Please draw the clockwise propeller, seen from above, for a 5 inch class quadcopter. Two go on each craft, so 3,000 a year, plus spares.

It stands on a flat seat 11 mm across, on a 5 mm shaft. Twelve radial grooves, 0.3 mm deep, give the seat its grip. A nut with an 11 mm flange clamps it from above with about 500 N. The shaft's thread starts 6 mm above the seat, the shaft ends at 13.5 mm, and the nut is 6.2 mm high. At its height nothing else turns or stands within 67 mm of the axis.

It runs at 30,000 rpm, takes 0.2 N m at the peak and should lift about 14 N. It will hit branches and ground, and should bend before it shatters. If you mould it, our moulds fill no wall under 1 mm.

Hitting branches at 30,000 rpm calls for a tough plastic, and the twisted blades call for a mould, so this is injection-moulded polycarbonate.

Three blades reach 64.5 mm from the axis. Pitch at radius 46 mm is about 109 mm, or 4.3 inch. The blades thin from 2.1 mm near the hub to 1.2 mm at radius 46 mm and stay so to the tip, measured upright, and the section stays full toward the trailing edge to help the melt get there. Square to its face that leaves at least 1.1 mm along the thickest line. With 1 mm upright at the tip, the outer 7 mm would be at most 0.98 mm thick, under the 1 mm that our moulds fill. Toward the edges, 0.2 mm in front and 0.3 mm behind, the blade is still thinner than that, and a trial shot must show that they fill. Outside radius 11 mm a blade weighs 0.87 g, centred 33 mm out. At full speed it pulls 280 N on 18.6 mm², or 15 MPa; the lift's added bending is to be tested. Where the blades meet the hub, the mould gives the corners a radius of 0.5 mm all round, as polycarbonate cracks at a sharp corner instead of bending when a branch is hit. The blades reach 6.4 mm up the hub, so the radius ends just below its top. The model keeps these corners sharp, and a note on the drawing asks the mould maker for the radius.

The hub is solid, 13.4 mm across and 7 mm high. The nut's 500 N spreads over 75 mm² as 7 MPa, and the nut gets its full thread with the shaft's end just showing. The bore is 5.05 mm at the top and opens slightly downward, for draft. The hub's outside narrows upward by 1.2°, which frees the upper mould half but under the blades would catch the lower one, by about 0.1 mm below the leading edge. Under each blade the hub's wall therefore stands up to 0.3 mm further in and narrows downward by 1.2°. There the hub is still 6.4 mm in radius at its foot, well outside the 11 mm seat.

The part in FreeCAD (millimetres):

```python
"""Propeller CW."""

import math
import FreeCAD as App
import Part
from FreeCAD import Vector

BLADES, HUB_D, HUB_H, HUB_BORE, HUB_DRAFT, BORE_DRAFT = 3, 13.4, 7, 5.05, 1.2, 0.6
BLADE_NOSE, BLADE_TAIL = 0.2, 0.3  # the parting's land on the round nose; the trailing edge
BLADE = [(4, 4.3, -4, 4.2, 3.5, 2.6), (11, 4.9, -5.5, 5.1, 3.5, 2.1), (18, 5.7, -6.7, 5.6, 3.5, 1.8), (25, 6.1, -7, 5.7, 3.5, 1.6), (32, 6.2, -6.7, 5.5, 3.6, 1.5),
         (39, 6, -6.1, 5, 3.8, 1.3), (46, 5.6, -5.3, 4.1, 3.9, 1.2), (53, 4.8, -4.4, 3, 4, 1.2), (59, 3.6, -3.7, 2.1, 4.1, 1.2), (62.5, 2, -3.4, 1.4, 4.1, 1.2),
         (64.4, -0.3, -3.2, 0.7, 4, 1.2)]  # 1.2 thick from radius 46 out, which keeps the thickest line over the moulds' 1 mm; the edges are thinner
CAMBER = 0.04
AEROFOIL = [(0, 0), (0.04, 0.35), (0.1, 0.62), (0.25, 0.85), (0.45, 0.97), (0.7, 1), (0.85, 0.92), (0.94, 0.7), (0.98, 0.4), (1, 0)]
UNDER_BLADE = [(-4.8, 0), (4.95, 0), (4.7, 5.8), (-4.6, 1.2)]  # across, up: where the lower mould half shapes the hub's wall
UP = Vector(0, 0, 1)


def blade_line(station, side):
    """Points from the trailing to the leading edge: the blade's back (1), its middle (0) or its face (-1)."""
    radius, lead, trail, rise, height, thick = station
    points = []
    for s, swell in AEROFOIL:
        edge = BLADE_TAIL + (BLADE_NOSE - BLADE_TAIL) * s
        middle = height + rise * (s - 0.5) + 4 * CAMBER * (lead - trail) * s * (1 - s)
        points.append(Vector(radius, trail + (lead - trail) * s, middle + side * (edge + (thick - edge) * swell) / 2))
    return points


def spline(points):
    curve = Part.BSplineCurve()
    curve.interpolate(points)
    return curve.toShape()


def blade_section(station):
    back, face = blade_line(station, 1), blade_line(station, -1)
    return Part.Wire([spline(back), Part.makeLine(back[-1], face[-1]), spline(face[::-1]), Part.makeLine(face[0], back[0])])


def around(shape):
    """The shape once for each blade."""
    return [shape.rotated(Vector(), UP, i * 360 / BLADES) for i in range(BLADES)]


def make_propeller_ccw():
    blade = Part.makeLoft([blade_section(station) for station in BLADE], True, False, False, 8)
    fall = HUB_H * math.tan(math.radians(HUB_DRAFT))
    # leaves the hub a wall that narrows downward
    outline = [Vector(0, across, up) for across, up in UNDER_BLADE]
    under = Part.Face(Part.makePolygon(outline + outline[:1])).extrude(Vector(HUB_D, 0, 0))
    wall = Part.makeCone(HUB_D / 2 - 2 * fall, HUB_D / 2 - fall, HUB_H)
    under = under.cut(wall.rotated(Vector(), UP, 180))  # the cone's seam lies away from the blade
    propeller = Part.makeCone(HUB_D / 2, HUB_D / 2 - fall, HUB_H)
    propeller = propeller.cut(around(under))
    propeller = propeller.fuse(around(blade)).removeSplitter()  # the mould rounds the corners with the hub by 0.5, as the drawing notes
    bore = Part.makeCone(HUB_BORE / 2 + HUB_H * math.tan(math.radians(BORE_DRAFT)), HUB_BORE / 2, HUB_H)
    return propeller.cut(bore)


result = make_propeller_ccw().mirror(Vector(), Vector(0, 1, 0))
Part.show(result)
```
